Design the cutting blade for a robotic mower. Three hang under a disc that turns at 2,500 rpm, in either direction. Each must swing freely on its pivot, fold back when it hits a stone, and stand out again by itself.

The pivot is a shoulder screw, 75 mm from the disc's axis. Its shoulder is Ø5.3 and leaves 1.0 mm of height between the disc's seat and the screw's head, which is Ø8.8. Take the pivot as the datum: the blade has to reach 25 mm outward, to a cutting radius of 100 mm, and everything within 30 mm of the pivot is free for it to turn.

It cuts damp grass and small twigs, stays outdoors all season, and is thrown away when blunt. 90,000 a year for new mowers, plus spares.

A light blade does less harm and needs less power, so I start from thin strip: 0.7 mm. Under the 1.0 mm shoulder that leaves 0.3 mm of play, and the Ø5.6 hole gives 0.3 mm on the diameter. It swings freely even with some dirt.

Stainless steel 420 resists the damp and hardens to about 52 HRC, so it holds an edge. One stroke of a compound die blanks the outline and the hole. Hardening follows, then grinding.

The blade is 36 × 18 mm, with 25 mm outside the pivot and a tapered heel of 11 mm behind it. Both long edges are ground at 20°, so it cuts whichever way the disc turns.

It weighs about 3 g, with its centre near 83 mm radius. At 262 rad/s it pulls outward with 0.0029 × 262² × 0.083 = 17 N. That straightens it, and loads the section at the hole with only about 2 MPa.

CAD program (build123d, mm):

```python
"""Blade."""

import math
from build123d import *

SIDES = (-1, 1)
DRAFT = 1
RIB_DRAFT = 0.6
BLADE_TIP, BLADE_HEEL, BLADE_W, BLADE_HOLE = 25, 11, 18, 5.6
BLADE_T = 0.7
BLADE_BEVEL = 20


def outline(corners, inset=0):
    """A closed line through corners (x, y, radius), moved inward by the inset."""
    corners = [(Vector(c[0], c[1]), c[2] if len(c) > 2 else 0) for c in corners]
    if sum(a.cross(b).Z for (a, _), (b, _) in zip(corners, corners[1:] + corners[:1])) < 0:
        corners.reverse()
    bends = []
    for k, (point, radius) in enumerate(corners):
        coming, going = (point - corners[k - 1][0]).normalized(), (corners[(k + 1) % len(corners)][0] - point).normalized()
        half = math.atan2(coming.cross(going).Z, coming.dot(going)) / 2
        inward, sense = Vector(0, 0, 1).cross(coming + going).normalized(), math.copysign(1, half)
        point += inward * (inset / math.cos(half))
        radius = max(radius - sense * inset, 0.4) if radius else 0
        reach = radius * math.tan(abs(half))
        bends.append((point - coming * reach, point + inward * (sense * radius * (1 / math.cos(half) - 1)), point + going * reach))
    edges = []
    for (start, middle, end), (following, _, _) in zip(bends, bends[1:] + bends[:1]):
        if (end - start).length > 1e-6:
            edges.append(Edge.make_three_point_arc(start, middle, end))
        if (following - end).length > 1e-6:
            edges.append(Edge.make_line(end, following))
    return Wire(edges)


def plan(corners, z=0, inset=0):
    return Face(outline(corners, inset)).moved(Pos(0, 0, z))


def side_view(corners, inset=0):
    """A sketch of (y, z, radius) on the centre plane."""
    return Plane.YZ * plan(corners, 0, inset)


def prism(corners, z0, z1, draft=DRAFT, inset=0):
    """An outline at z0, extruded to z1 and narrowing on its way by the draft."""
    if draft < 0:
        return prism(corners, z1, z0, -draft, inset + abs(z1 - z0) * math.tan(math.radians(draft)))
    sketch, way = plan(corners, 0, inset), (0, 0, abs(z1 - z0))
    solid = Solid.extrude_taper(sketch, way, draft) if draft else Solid.extrude(sketch, way)
    return (solid if z1 > z0 else solid.mirror(Plane.XY)).moved(Pos(0, 0, z0))


def peg(x, y, z0, z1, d, draft=RIB_DRAFT):
    """A round post or hole from z0 to z1, of diameter d at z1 and wider at z0 by the draft."""
    plane, height = Plane((x, y, z0), z_dir=(0, 0, z1 - z0)), abs(z1 - z0)
    if not draft:
        return Solid.make_cylinder(d / 2, height, plane)
    return Solid.make_cone(d / 2 + height * math.tan(math.radians(draft)), d / 2, height, plane)


def pad(outlines, z0, z1, draft=DRAFT, inset=0, mode=Mode.ADD):
    """Extrudes one outline, or a list of them, with draft."""
    add([prism(o, z0, z1, draft, inset) for o in (outlines if isinstance(outlines[0], list) else [outlines])], mode=mode)


def bosses(places, z0, z1, d, draft=RIB_DRAFT, mode=Mode.ADD):
    add([peg(x, y, z0, z1, d, draft) for x, y, *_ in places], mode=mode)


def holes(places, z0, z1, d, draft=0):
    bosses(places, z0, z1, d, draft, Mode.SUBTRACT)


BLADE_PLAN = [(-BLADE_HEEL, -5.5, 0.5), (-3, -BLADE_W / 2, 0.5), (BLADE_TIP, -BLADE_W / 2), (BLADE_TIP, BLADE_W / 2), (-3, BLADE_W / 2, 0.5), (-BLADE_HEEL, 5.5, 0.5)]

land = BLADE_T / math.tan(math.radians(BLADE_BEVEL))
with BuildPart() as blade:
    pad(BLADE_PLAN, 0, BLADE_T, 0)
    for s in SIDES:  # both long edges are ground
        extrude(side_view([(s * BLADE_W / 2, 0), (s * BLADE_W / 2, BLADE_T), (s * (BLADE_W / 2 - land), BLADE_T)]), BLADE_TIP + 1, both=True, mode=Mode.SUBTRACT)
    holes([(0, 0)], 0, BLADE_T, BLADE_HOLE)

result = blade.part
```
